Field crews must be able to drop the camera turret from the aircraft with a hex key, from below. Design the plate that it hangs on.

From the turret's centre line: the turret has four M5 threads on a 100 mm circle, at 45° to the beam above, and is 154 mm across at its widest, below the plate. It hangs on four two-piece silicone mounts. Each fits a 12 mm hole, has halves 6 mm high and a 16 mm steel sleeve through both. The beam runs over the plate, 13 mm above it. Two M5 cap screws, heads 8.5 mm across, go up through the beam 92 mm either side of centre, with 24 mm spacers between. The payload weighs up to 6 kg; on rough roads count on 150 N. 24 a year, outdoors.

The screws sit outside the turret and the mounts inside its outline, so the plate is a disc with two tongues. It is flat, so it is laser cut from 6061 and needs no bending.

The mounts settle the thickness: a 16 mm sleeve less two 6 mm halves leaves 4 mm. The disc is 128 mm across, leaving 8 mm outside the 12 mm holes.

The tongues are 40 mm wide with round ends and reach 112 mm from the centre, so the 24 mm spacers rest fully on them. At 92 mm out, the screw heads clear the turret by nearly 11 mm, and a key reaches them straight from below.

A 60 mm hole in the middle saves 30 g. The plate is weakest across it: 75 N × 57 mm on 181 mm³ is about 24 MPa, far below yield. Corners of 10 mm radius ease the step from tongue to disc.

The model, in CadQuery:

```python
"""Turret plate."""

import math
import cadquery as cq

CLEAR = {3: 3.4, 4: 4.5, 5: 5.5, 6: 6.6, 8: 9, 10: 11}
TURRET_BOLTS = (-92, 92)
TURRET_PLATE_R = 64
TURRET_PLATE_T = 4
TURRET_TONGUE = 40
TURRET_BOLT_R = 50
ISOLATOR_NECK = 12


def polar(r, angle):
    return (r * math.cos(math.radians(angle)), r * math.sin(math.radians(angle)))


def circle_of(r, count, start=0):
    return [polar(r, start + 360 * k / count) for k in range(count)]


ISOLATOR_SPOTS = circle_of(TURRET_BOLT_R, 4, 45)  # payload face: four M5 on a 100 circle

# its tongues reach past the turret, so that two screws from below release the payload
tongues = (
    cq.Workplane("XY")
    .slot2D(2 * TURRET_BOLTS[1] + TURRET_TONGUE, TURRET_TONGUE, 90)
    .extrude(TURRET_PLATE_T)
)

plate = (
    cq.Workplane("XY")
    .circle(TURRET_PLATE_R)
    .extrude(TURRET_PLATE_T)
    .union(tongues)
    .edges("|Z")
    .filter(
        lambda e: abs(abs(e.Center().x) - TURRET_TONGUE / 2) < 0.01
        and abs(e.Center().y) < TURRET_PLATE_R
    )
    .fillet(10)
    .faces(">Z")
    .workplane(origin=(0, 0, 0))
    .hole(2 * 30)
    .pushPoints(ISOLATOR_SPOTS)
    .hole(ISOLATOR_NECK)
    .pushPoints([(0, y) for y in TURRET_BOLTS])
    .hole(CLEAR[5])
)

result = plate
```
